The lift of a rotary evaporator runs inside a tower and carries the glass outside it. This part joins the two; 800 a year. Coordinates are (y, z): y 0 on the tower's axis, front negative, z 0 under the lower guides.

- Guides: four blocks, 20 × 25 mm, at y ±24, z 12.5 and 97.5, with M3 threads 7 mm above and below centre.
- Tower: 5.5 mm front slot at y −43, open above z 58 with the lift down; inside, y within ±39.
- Glass bracket: M5 threads at (−54, 68) and (−54, 100). Its 60 N acts at y −169.
- Gas spring: M6 stud at (0, 100), 155 N upwards.
- Rope pulleys: 24 mm, on an M5 pin at (0, 15), pulling down. Three 3 mm pins, 13.9 mm in front, behind and above, keep slack rope in.
- Inductive sensor: M8, rated range 2.5 mm; finds the upper edge, z 110, at y 12, from 1.5 mm above it with the lift up.

Everything here bolts to one plane, and that plane must pass a 5.5 mm slot. The carriage is a flat plate, laser cut from 4 mm S235 and zinc plated, with 0.75 mm free on each side in the slot. Steel also suits the inductive sensor, but the 4 mm edge is only half as wide as the sensor's 8 mm face, so it is found from less than the rated 2.5 mm. Try that the sensor switches at its 1.5 mm gap; if not, screw it down to 1 mm.

The body is 68 × 110 mm and holds the guides at its corners. An arm, 52 mm high, leaves it at the top front. Its lower edge is at z 58, where the slot begins with the lift down.

The head bends the arm in the plate's own plane, where it is stiffest. At the bolt holes, 115 mm from the load and with both deducted, the stress is 60 × 115 / (4 × 41² / 6) = 6 MPa.

The pulley pin's hole is tapped, with five turns of M5 in the plate, and a nut backs it. The rope pins press into plain 3 mm holes. Guides, spring and bracket use clearance holes, so they need no threads in the plate.

The part in build123d (millimetres):

```python
"""Carriage, drawn flat: x is the brief's y, and y is the brief's z.

The guides and the gas spring sit on the face z = 0, the pulleys and the glass bracket on the face z = 4.
ARM_Z, ARM_SCREWS, STRUT_Z and UPPER_PULLEY_Z are measured from the machine's origin;
the brief's zero lies at (TOWER_Y, CARRIAGE_Z) from there.
"""

from build123d import *

TOWER_Y = 169
BAR_Y = 24
PLATE_T = 4
CARRIAGE_Z = 195
CARRIAGE_H = 110
ARM_Z = 253
BLOCK_H, BLOCK_SCREWS = 25, (-7, 7)
BLOCKS = [(y, z) for y in (-BAR_Y, BAR_Y) for z in (BLOCK_H / 2, CARRIAGE_H - BLOCK_H / 2)]
ARM_SCREWS = [(115, 263), (115, 295)]
STRUT_Z = 295
UPPER_PULLEY_Z = 210
KEEPER_R = 13.9
Z = Vector(0, 0, 1)
SUBTRACT = Mode.SUBTRACT
PITCH = {3: 0.5, 4: 0.7, 5: 0.8, 6: 1, 12: 1.5}  # M12 is the fine thread of glands and plugs


def outline(points):
    """A face through (x, y), rounded corners (x, y, radius) and arcs (x, y, x between, y between)."""
    with BuildSketch() as sketch:
        with BuildLine():
            for a, b in zip(points[-1:] + points, points):
                ThreePointArc(a[:2], b[2:], b[:2]) if len(b) == 4 else Line(a[:2], b[:2])
        make_face()
        for x, y, radius in (p for p in points if len(p) == 3):
            fillet(sketch.vertices().sort_by_distance((x, y, 0))[0], radius)
    return sketch.sketch


def spun(profile):
    """A closed profile of (r, z), revolved about z."""
    with BuildPart() as part:
        revolve(Plane.XZ * outline(profile), Axis.Z)
    return part.part


def filled(profile):
    """An open profile, closed to the axis and revolved."""
    return spun([(0, profile[0][1])] * (profile[0][0] > 0) + profile + [(0, profile[-1][1])] * (profile[-1][0] > 0))


def facing(at, way):
    return Plane(tuple(at), z_dir=tuple(way)).location


def hole(at, along, d, depth, **more):
    return {"at": tuple(at), "along": tuple(along), "d": d, "depth": depth, **more}


def tapped(at, along, m, depth):
    return hole(at, along, m - PITCH[m], depth + 3 * PITCH[m], tap=m, tap_depth=depth)


def drill(holes):
    for h in holes:
        r, sunk = h.get("ream", h["d"]) / 2, h.get("countersink", 0) / 2
        mouth = [(r, -1)]
        if "tap" in h:
            mouth = [(h["tap"] / 2, -1), (h["tap"] / 2, h["tap_depth"]), (r, h["tap_depth"])]
        if sunk:
            mouth = [(sunk, -1), (sunk, 0), (r, sunk - r)]
        add(facing(h["at"], h["along"]) * filled(mouth + [(r, h["depth"]), (0, h["depth"] + 0.6 * r)]), mode=SUBTRACT)


def spots(at, holes):
    return [(at[0] + x, at[1] + y) for x, y in holes]


KEEPERS = [(-KEEPER_R, 0), (0, KEEPER_R), (KEEPER_R, 0)]
CARRIAGE_HOLES = [tapped((0, UPPER_PULLEY_Z - CARRIAGE_Z, PLATE_T), -Z, 5, 6), *(hole((y, UPPER_PULLEY_Z - CARRIAGE_Z + z, PLATE_T), -Z, 3, 5) for y, z in KEEPERS)]


def carriage_blank():
    arm, tip = ARM_Z - CARRIAGE_Z, ARM_SCREWS[0][0] - 8 - TOWER_Y
    with BuildSketch() as sketch:
        add(outline([(-34, 0, 3), (34, 0, 3), (34, CARRIAGE_H, 3), (tip, CARRIAGE_H, 3), (tip, arm, 3), (-34, arm, 3)]))
        for places, d in (([(y, z + k) for y, z in BLOCKS for k in BLOCK_SCREWS], 3.4), (spots((-TOWER_Y, -CARRIAGE_Z), ARM_SCREWS), 5.5), ([(0, STRUT_Z - CARRIAGE_Z)], 6.6)):
            with Locations(*places):
                Circle(d / 2, mode=SUBTRACT)
    return sketch.sketch


with BuildPart() as part:
    extrude(carriage_blank(), PLATE_T)
    drill(CARRIAGE_HOLES)

result = part.part
```
